- The left half of a toy dog's hollow tail. A child wags it, and it passes that to a soft rocker inside the body.
- Datum: the rocker's pivot, in the tail's mid-plane. X runs to the rear, Y up, Z to the left.
- Rocker: its TPU blade, 3 mm thick and 6 mm wide, points up at 37° from X. Its barb begins 15 mm from the pivot and stands 0.6 mm proud on both faces. The finished tail is pushed on along the blade and must stay on.
- Right half: meets this one at Z = 0 and is cemented to it. It has two holes, 1.9 mm wide at the bottom and 5 mm deep, at (23.8, 22.5) and (30.5, 45.3).
- The tail swings 20° upward from rest. If forced further, the blade bends.
- Back shell of the body: the tail's root stands in its oval hole, which runs along X, 15.6 mm wide and 14.4 mm high, centred 8.5 mm above the pivot. The tail must clear it through the whole swing.
- Handled by children from three years; white. 200,000 a year.

The tail must be hollow to hold a socket with an undercut for the barb. Splitting it along the mid-plane opens that socket to the mould, so each half draws straight out sideways. ABS is tough enough for a toy and cements well.

The shell is 1.5 mm thick and swells to about 17 mm across, a good size for a small hand. Inside, a sleeve follows the blade at 37°, from the tail's root to 15 mm from the pivot. Its slot leaves 0.05 mm on each face, so the tail doesn't rattle, and the barb springs out behind its end. Above and below the blade the sleeve's walls are about 1.3 mm thick. They needn't take a hard bend, because the soft blade gives first. Beside the blade the sleeve is solid out to the skin, about 3 mm or twice the shell, so a slight sink mark may show near the root.

Two pins of 1.9 mm, 2.5 mm long, stand on 4 mm bosses and enter the right half's holes. They line up the seam while the cement sets. A shallow groove round the outside, 0.8 mm wide, marks off the tip.

The part in CadQuery (millimetres):

```python
"""Left tail."""

import math
import cadquery as cq

DRAFT = 0.7  # degrees
GROOVE_W, GROOVE_DEPTH = 0.8, 0.45
TAIL = ((0, 5.8, -6.5, 6.5, 0, 2, 2), (10, 6.8, -2.5, 12.5, 5, 2, 2), (22.5, 7.8, 0, 16, 8, 2, 2), (35.5, 8.5, -1, 16.5, 7.7, 2, 2),
        (46, 8.7, -4.5, 13.5, 4.5, 2, 2), (52, 6.4, -4, 9.5, 2.7, 2, 2), (55, 0, 2, 2, 2, 2, 2))
TAIL_ROOT, TAIL_SLOPE, TAIL_LINE = (107, 84), 25, 32
TAIL_PIVOT = (100, 78.5)
TAIL_BLADE = (15, 3, 6)
TAIL_BLADE_ANGLE = 37


def sin(a):
    return math.sin(math.radians(a))


def cos(a):
    return math.cos(math.radians(a))


TAIL_PLANE = cq.Plane(
    origin=(TAIL_ROOT[0] - TAIL_PIVOT[0], TAIL_ROOT[1] - TAIL_PIVOT[1], 0),
    xDir=(cos(TAIL_SLOPE), -sin(TAIL_SLOPE), 0),
    normal=(0, 0, 1),
)


def curve(ts, values, level=(False, False)):
    """A cubic spline through the values; level: it starts or ends without slope."""
    h = [b - a for a, b in zip(ts, ts[1:])]
    rate = [(b - a) / s for a, b, s in zip(values, values[1:], h)]
    m = [0.0] * len(ts)
    for _ in range(25):
        m[0] = 0 if level[0] else (3 * rate[0] - m[1]) / 2
        m[-1] = 0 if level[1] else (3 * rate[-1] - m[-2]) / 2
        for i in range(1, len(h)):
            m[i] = (h[i] * (3 * rate[i - 1] - m[i - 1]) + h[i - 1] * (3 * rate[i] - m[i + 1])) / (2 * (h[i - 1] + h[i]))

    def value(t):
        i = min(max(sum(s <= t for s in ts) - 1, 0), len(h) - 1)
        f = (t - ts[i]) / h[i]
        return values[i] + (values[i + 1] - values[i]) * f * f * (3 - 2 * f) + h[i] * f * (1 - f) * (m[i] * (1 - f) - m[i + 1] * f)

    return value


def skin(rows, inset=0, count=26, around=28):
    """A smooth solid along Y through the rows, X across and Z high; inset moves its surface inward. A row without width is a dome's tip."""
    ts = [0]
    for a, b in zip(rows, rows[1:]):
        ts.append(ts[-1] + math.hypot(b[0] - a[0], max(abs(b[1] - a[1]), abs(b[3] - b[2] - a[3] + a[2]) / 2)))
    tips = rows[0][1] == 0, rows[-1][1] == 0
    place, widest, full_above, full_below = (curve(ts, [r[k] for r in rows], tips) for k in (0, 4, 5, 6))
    half, above, below = (curve(ts, v) for v in zip(*((r[1], r[3] - r[4], r[4] - r[2]) for r in rows)))

    def point(t, a):
        n, high = (full_above(t), above(t)) if cos(a) < 0 else (full_below(t), below(t))
        r = (abs(sin(a)) ** n + abs(cos(a)) ** n) ** (-1 / n)
        return cq.Vector(half(t) * r * sin(a), place(t), widest(t) - high * r * cos(a))

    def inward(t, a):
        return (point(t + 0.01, a) - point(t - 0.01, a)).cross(point(t, a - 0.5) - point(t, a + 0.5)).normalized()

    first, last, sections = 0.7 * tips[0], ts[-1] - 0.7 * tips[1], []
    for i in range(count):
        t = first + (last - first) * i / (count - 1)
        ring = [point(t, 360 * k / around) + inward(t, 360 * k / around) * inset for k in range(around)]
        if i in (0, count - 1):
            ring = [cq.Vector(p.x, sum(q.y for q in ring) / around, p.z) for p in ring]
        edge = cq.Edge.makeSpline(ring, periodic=True, parameters=list(range(around + 1)))
        sections.append(cq.Wire.assembleEdges([edge]))
    return cq.Solid.makeLoft(sections)


def tail(inset=0):
    place = TAIL_PLANE.location * cq.Location((0, 0, 0), (0, 1, 0), 90)
    return cq.Workplane(obj=skin(TAIL, inset, count=20, around=20).moved(place))


def along_tail(start, end):
    return cq.Workplane(TAIL_PLANE).center(0, start).box(400, end - start, 400, centered=(True, False, True))


def along_blade(start, end, grow=0):
    _, thick, wide = TAIL_BLADE
    return (
        cq.Workplane("XY")
        .center(start, 0)
        .box(end - start, thick + 2 * grow, wide + 2 * grow, centered=(False, True, True))
        .rotate((0, 0, 0), (0, 0, 1), TAIL_BLADE_ANGLE)
    )


def tail_socket():
    """The sleeve behind which the blade's barb catches."""
    long, thick, _ = TAIL_BLADE
    length, width, height = long - 5, thick + 2 * 1.3, 8
    wider = 2 * height * sin(DRAFT)
    return (
        cq.Workplane("XY", origin=((5 + long) / 2, 0, 0))
        .rect(length, width)
        .workplane(offset=height)
        .rect(length + wider, width + wider)
        .loft(ruled=True)
        .rotate((0, 0, 0), (0, 0, 1), TAIL_BLADE_ANGLE)
    )


def tail_pins():
    return [TAIL_PLANE.toWorldCoords((TAIL[k][4], TAIL[k][0])) for k in (2, 4)]


half = tail().intersect(cq.Workplane("XY").box(400, 400, 20, centered=(True, True, False)))
half = half.cut(tail(1.5).intersect(along_tail(2.5, 70)))

within = tail(0.7)
for at in tail_pins():
    stud = cq.Workplane(obj=cq.Solid.makeCone(4 / 2, 4 / 2 + 10 * sin(DRAFT), 10, at))
    half = half.union(stud.intersect(within))

pins = cq.Workplane("XY").pushPoints([(at.x, at.y) for at in tail_pins()]).circle(1.9 / 2).extrude(-2.5)
half = half.union(pins)

half = half.union(tail_socket().intersect(within).intersect(along_tail(1, 70)))
half = half.cut(along_blade(0, TAIL_BLADE[0] + 0.1, 0.05))
half = half.cut(along_tail(TAIL_LINE, TAIL_LINE + GROOVE_W).cut(tail(GROOVE_DEPTH)))

result = half
```
